- Upright of a sensor arch on a driverless truck; on one side of the truck it also serves as the cable duct.
- Heights are from the floor. It starts at 45 and ends under a crown that slopes at 25°, at 1,494 on the post's middle.
- Inboard: a 6 thick side plate up to 1,295, with 32 openings at 340, 872, 1,164 and 1,206. Leads also enter the crown at 1,476.
- Outboard at 1,206: an emergency stop button for a 22.3 panel hole. Its body is 40 deep, and its 28 ring nut goes on from inboard.
- At 213 an M10 bolt, head 16, clamps the inboard side only; its key comes from outboard.
- Room: 35 across the truck, 60 along it.
- About 2 kg of sensors on the crown.
- 600 a year.

A duct that also has to stand up is a tube: 25 x 50 x 2 in S235, sawn to length, with the top cut at 25° to meet the crown. Its section is 274 mm², so a post weighs about 3.1 kg.

The 50 side faces the side plate. A 32 opening there leaves 9 on either side, and lines up within 1 with the plate's own openings. The same size passes the button's 28 ring nut at 1,206. The button's body is deeper than the tube, so it reaches through this opening.

At 213 the inboard wall has an 11 hole for the bolt. The outboard wall has an 18 hole that lets the head and its key through, so that tightening the bolt doesn't crush the tube. All holes are drilled square to the flat sides.

CAD program (FreeCAD, mm):

```python
"""Post."""

import math
import FreeCAD as App
import Part
from FreeCAD import Vector

SIDES = (1, -1)
CLEAR = {3: 3.4, 4: 4.5, 5: 5.5, 6: 6.6, 8: 9, 10: 11, 12: 13.5}  # ISO 273 clearance holes
STOP_HOLE = 22.3  # IEC 60947-5-1 panel hole
POST = (25, 50)
POST_WALL = 2
ARCH_FOOT = 45
SHOULDER_Z = 1490
CROWN_SLOPE = 25
ARCH_T = 2
ARCH_STOP_Z, ARCH_WAY_Z, LOWER_WAY_Z, STOP_WAY_Z, CROWN_WAY_Z, WAY_D = 1206, 340, 872, 1164, 1476, 32
POST_WAYS = (ARCH_WAY_Z, LOWER_WAY_Z, STOP_WAY_Z, ARCH_STOP_Z, CROWN_WAY_Z)
POST_BOLT_Z = 213


def cos(a):
    return math.cos(math.radians(a))


def tan(a):
    return math.tan(math.radians(a))


def rounded_bar(width, depth, radius, z0, z1):
    """An upright bar about the z axis with rounded corners."""
    bar = Part.makeBox(width, depth, z1 - z0, Vector(-width / 2, -depth / 2, z0))
    return bar.makeFillet(radius, [e for e in bar.Edges if e.BoundBox.ZLength > 1])


def bore(d, side, z):
    """A cutter through the one wall on the given side."""
    start = Vector(side * (POST[0] / 2 + POST_WALL), 0, z)
    return Part.makeCylinder(d / 2, 3 * POST_WALL, start, Vector(-side, 0, 0))


POST_TOP = SHOULDER_Z - ARCH_T / cos(CROWN_SLOPE) + POST[0] / 2 * tan(CROWN_SLOPE)

bar_top = POST_TOP + POST[0]
post = rounded_bar(*POST, 2 * POST_WALL, ARCH_FOOT, bar_top)
post = post.cut(rounded_bar(POST[0] - 2 * POST_WALL, POST[1] - 2 * POST_WALL, POST_WALL, ARCH_FOOT, bar_top))

# everything above the sloping crown
x, y = POST
rise = x * tan(CROWN_SLOPE)
crown = Part.Face(Part.makePolygon([
    Vector(-x, -y, POST_TOP + rise),
    Vector(x, -y, POST_TOP - rise),
    Vector(x, -y, POST_TOP + 2 * x),
    Vector(-x, -y, POST_TOP + 2 * x),
    Vector(-x, -y, POST_TOP + rise),
])).extrude(Vector(0, 2 * y, 0))
post = post.cut(crown)

outer, inner = SIDES
post = post.cut([
    bore(STOP_HOLE, outer, ARCH_STOP_Z),
    bore(18, outer, POST_BOLT_Z),
    bore(CLEAR[10], inner, POST_BOLT_Z),
    *[bore(WAY_D, inner, z) for z in POST_WAYS],
])

result = post
Part.show(result)
```
